Each wheel of a 40 kg camera cart hangs on two swinging links, and this is the lower one, which also carries the springs. From its inner hinge, a 6 mm pin held by plates 67 mm apart with the axle housing 11 mm behind it, the outer 6 mm pin is 140 mm away and passes through a hub carrier 30 mm wide; two damper eyes, 9.6 mm wide and 13 mm across, sit on a third 6 mm pin at 84 mm, 17 mm either side of the centreline, leaning 16 to 30 degrees as the link swings 9 degrees each way. A bump lifts the outer pin with 300 N and pulls it outward with 560 N, and a knock adds 150 N fore and aft with 16 N m of twist in plan; we make 160 a year.

The vertical load bends the arm over the damper pin, while knocks twist it in plan. I mill it from 10 mm thick 7075 as a flat truss, 66 mm wide at the hinge and 45 mm at the fork.

Two 14 mm ears stand 52 mm apart on the inner pin. A knock loads each with (150 × 140 + 16,000) / 52 = 710 N; with 400 N from the bump that is about 20 MPa beside the pin hole.

Each damper eye drops into its own 10 × 24 mm window, long enough for its lean, so the pin is supported on both sides of it. Bending is worst just inboard of the dampers, where 24 mm of width is left: the hinge's 200 N × 64 mm gives about 35 MPa, far below 7075's yield. The fork leaves 0.25 mm each side of the carrier. Window corners have a 3.5 mm radius for the cutter, and the three pin holes are reamed in one set-up.

CAD program (CadQuery, mm):

```python
"""Lower arm."""

import cadquery as cq

PIVOT_X = 38
ARM_L = 140
ARM_W = 66
LOWER_ARM_T = 10
FORK_W = 45
ARM_CHAMFER = 1
PIN_D = 6
CARRIER_W = 30
SHOCK_FOOT_X = 122
SHOCK_Y = 17
BOTH = (-1, 1)


def outline(corners):
    """A plate of the arm's thickness through corners (x, y, radius)."""
    plate = (
        cq.Workplane("XY", origin=(0, 0, -LOWER_ARM_T / 2))
        .polyline([c[:2] for c in corners])
        .close()
        .extrude(LOWER_ARM_T)
    )
    for x, y, r in corners:
        plate = plate.edges("|Z").edges(cq.selectors.NearestToPointSelector((x, y, 0))).fillet(r)
    return plate


def about_x(half):
    return [*half, *[(x, -y, r) for x, y, r in half[::-1] if y]]


def fork(tip):
    """The outer end of an arm, from its edge round to its middle."""
    gap = CARRIER_W / 2 + 0.25
    return [(ARM_L + tip, FORK_W / 2, 2), (ARM_L + tip, gap, 2), (ARM_L - 12, gap, 3.5)]


half, foot = ARM_W / 2, SHOCK_FOOT_X - PIVOT_X
edge = [(12, 19, 5), (-6, 19, 2), (-6, half, 2), (foot + 12, half, 20), (ARM_L - 10, FORK_W / 2, 20)]
arm = outline(about_x(edge + fork(6)))

windows = [about_x([(19, 17, 3.5), (58, 0, 3.5)]), about_x([(foot + 18, 22, 3.5), (ARM_L - 19, 12, 3.5)])]
for s in BOTH:
    windows.append([(18, s * (half - 7), 3.5), (foot - 17, s * 3, 3.5), (foot - 17, s * (half - 7), 3.5)])
    windows.append([(foot + dx, s * (SHOCK_Y + dy), 3.5) for dx, dy in ((-12, -5), (12, -5), (12, 5), (-12, 5))])  # for a damper's foot
for window in windows:
    arm = arm.cut(outline(window))

arm = arm.faces(">Z").edges().chamfer(ARM_CHAMFER)

pin_holes = (
    cq.Workplane("XZ", origin=(0, half, 0))
    .pushPoints([(0, 0), (ARM_L, 0), (foot, 0)])
    .circle(PIN_D / 2)
    .extrude(ARM_W)
)
result = arm.cut(pin_holes)
```
